A robot's connector box has an opening in its top, 53 x 171 mm, and this part closes it against dust (IP50). It also carries two lithium backup cells, 18.5 mm across, 50 mm long and 30 g each, which must come out with it and hang inside the opening. Bought nylon clips, 12 mm wide, hold the cells; each has its M5 screw 17 mm beside the cell's axis. From the middle of the opening, the box has M4 threads at ±34 mm across and ±93 mm along, in a milled face. The box holds 220 V motor wires and is earthed; that face is left bare, to earth a metal lid. A foam gasket lies round the opening in a bed 68 x 186 mm and 1 mm deep, and stands 0.5 mm proud until it is squeezed. 1,000 are needed a year.

The lid has to press foam flat between four corner screws and carry 60 g, so a flat plate will do. I take 3 mm mild steel, laser cut and powder coated; it needs no bend and no tool. Its underside is masked from the powder wherever it lies on the milled face, 8 mm wide along the sides and in to the bed's rounded corners at the screws, so that the screws clamp bare steel to the bare face and earth the lid. At 84 x 202 mm it covers the gasket bed with 8 mm to spare on every side, and rests on the milled face beside it, which sets the squeeze. The 8 mm corner radii are centred on the 4.5 mm screw holes, so the edge is equally wide round each screw.

Side by side at the same place, the two cells and their clip screws would crowd the 53 mm opening. I set them one behind the other along the lid, 14 mm to either side of the middle line, with 10 mm between their ends. Their clip screws then come close to the middle, in 5.5 mm holes at 3 mm to either side and 30 mm from the centre.

CAD program (CadQuery, mm):

```python
"""Box lid. The two cells hang under it, and come out with it. The middle of the opening is at x = -210, y = 0, and the lid's underside at z = 0"""

import cadquery as cq

CLEAR = {3: 3.4, 4: 4.5, 5: 5.5, 6: 6.6, 8: 9, 10: 11, 12: 13.5, 16: 18}


def grid(xs, ys):
    return [(x, y) for x in xs for y in ys]


def pair(half, middle=0):
    return middle - half, middle + half


LID_X = -210
LID_SIZE = (84, 202)
SHEET_T = 3
CLIP_SCREW = 17
BASE_LID_THREADS = grid(pair(34, LID_X), pair(93))
CELL_AT = (-14, 30)
LID_CLIP_HOLES = [(LID_X + side * (CELL_AT[0] + CLIP_SCREW), -side * CELL_AT[1]) for side in (-1, 1)]


lid = (
    cq.Workplane("XY")
    .center(LID_X, 0)
    .rect(*LID_SIZE)
    .extrude(SHEET_T)
    .edges("|Z")
    .fillet(8)
    .faces(">Z")
    .workplane(origin=(0, 0, 0))
    .pushPoints(BASE_LID_THREADS)
    .hole(CLEAR[4])
    .faces(">Z")
    .workplane(origin=(0, 0, 0))
    .pushPoints(LID_CLIP_HOLES)
    .hole(CLEAR[5])
)

result = lid
```
